Halfway along each skid of a drone's landing gear, a cross rod ties the two skids together so that the legs can't spread. This part joins rod and skid.

- Skid: plain 6 mm aluminium tube; its axis is the datum, 12 mm above the ground.
- Cross rod: 6 mm tube, square to the skid and level with it. Its end lies 5 mm from the skid's axis.
- Pull or push along the rod: up to 30 N.
- The part is slid along the skid from its end, must then stay where it is put, and must fit skids at either end of their tolerance without rattle.
- The rod joint is permanent.
- Wet grass, knocks.
- Must not touch the ground.
- 6,000 a year.

To stay put without a screw, the part grips the skid as a spring. It has an eye 10 mm across and 12 mm long, open on the side away from the rod. The seat is 5.95 mm, and two barbs at a 5 mm mouth press on the 6 mm tube, so tolerance turns into a little more or less spring.

When the skids spread, the tube pulls toward that mouth. At 30 N each barb is pushed aside with 15 x 2.5 / 1.47 = 26 N, which the eye's 2 mm wall over 12 mm of length should bear. A pull test will confirm it.

The rod is glued into a socket 16 mm deep. It tapers from 6.5 mm to about 6.2 mm, which gives the glue room and lets the core out. Its floor leaves 2 mm to the skid's seat.

PA6-GF30 is moulded along the skid's axis, with one slide for the socket.

The part in CadQuery (millimetres):

```python
"""Tee. Origin on the skid's axis, which runs along z; the socket for the cross rod points to +y."""

import math
import cadquery as cq

DRAFT = 1
LEAD_IN = 0.3
SKID_D = 6
EYE_D, LIP_REACH, LIP_FLARE, LIP_T = 10, 5.4, 0.7, 1.5
EYE_SEAT, EYE_MOUTH, EYE_PRELOAD = 5.95, 5, 0.1  # the two barbs of an eye stay sprung against the skid
TEE_W, TEE_D, TEE_L = 12, 9.5, 21
TEE_SOCKET, TEE_FLOOR = 6.5, 5


def funnel(d):
    """The lead-in of a bore of d whose mouth lies at z = 0 and looks up."""
    return cq.Workplane(
        obj=cq.Solid.makeCone(d / 2 - LEAD_IN, d / 2 + LEAD_IN, 2 * LEAD_IN, pnt=cq.Vector(0, 0, -2 * LEAD_IN))
    )


def eye_body(height):
    """The outside of an open eye for a skid, with its two lips toward -y, raised from z = 0 with draft."""
    neck, lip = EYE_MOUTH / 2 + LIP_T, EYE_MOUTH / 2 + LIP_FLARE + LIP_T
    # the lips' flanks run on into the ring, up to y = 0
    root = neck - (lip - neck) * (SKID_D / 2) / (LIP_REACH - SKID_D / 2)
    ring = cq.Workplane(
        obj=cq.Solid.makeCone(EYE_D / 2, EYE_D / 2 - height * math.tan(math.radians(DRAFT)), height)
    )
    lips = (
        cq.Workplane("XY")
        .polyline([(-lip, -LIP_REACH), (lip, -LIP_REACH), (root, 0), (-root, 0)])
        .close()
        .extrude(height, taper=DRAFT)
    )
    return ring.union(lips)


def eye_opening(height):
    """The eye's half-round seat, the two barbs past the skid's centre, and the flared mouth."""
    r, throat, barb = EYE_SEAT / 2, EYE_MOUTH / 2, SKID_D / 2 - EYE_PRELOAD
    side = [(r, 0), (throat, -math.sqrt(barb**2 - throat**2)), (throat, -SKID_D / 2), (throat + LIP_FLARE, -LIP_REACH)]
    return (
        cq.Workplane("XY")
        .polyline([(-x, y) for x, y in side] + side[::-1])
        .threePointArc((0, r), (-r, 0))
        .close()
        .extrude(height, both=True)
    )


def rod_socket():
    """The drafted socket for the cross rod, with the lead-in at its mouth."""
    r, slope = TEE_SOCKET / 2, math.tan(math.radians(DRAFT / 2))
    return (
        cq.Workplane("XY")
        .polyline(
            [
                (0, TEE_FLOOR),
                (r - (TEE_L - TEE_FLOOR) * slope, TEE_FLOOR),
                (r - LEAD_IN * slope, TEE_L - LEAD_IN),
                (r + LEAD_IN, TEE_L),
                (0, TEE_L),
            ]
        )
        .close()
        .revolve(360, (0, 0), (0, 1))
    )


rod_holder = cq.Workplane("XZ").circle(TEE_D / 2).extrude(-TEE_L)

tee = (
    eye_body(TEE_W / 2)
    .cut(funnel(SKID_D).translate((0, 0, TEE_W / 2)))
    .mirror("XY", union=True)
    .union(rod_holder)
    .cut(eye_opening(TEE_W / 2))
    .cut(rod_socket())
)

result = tee
```
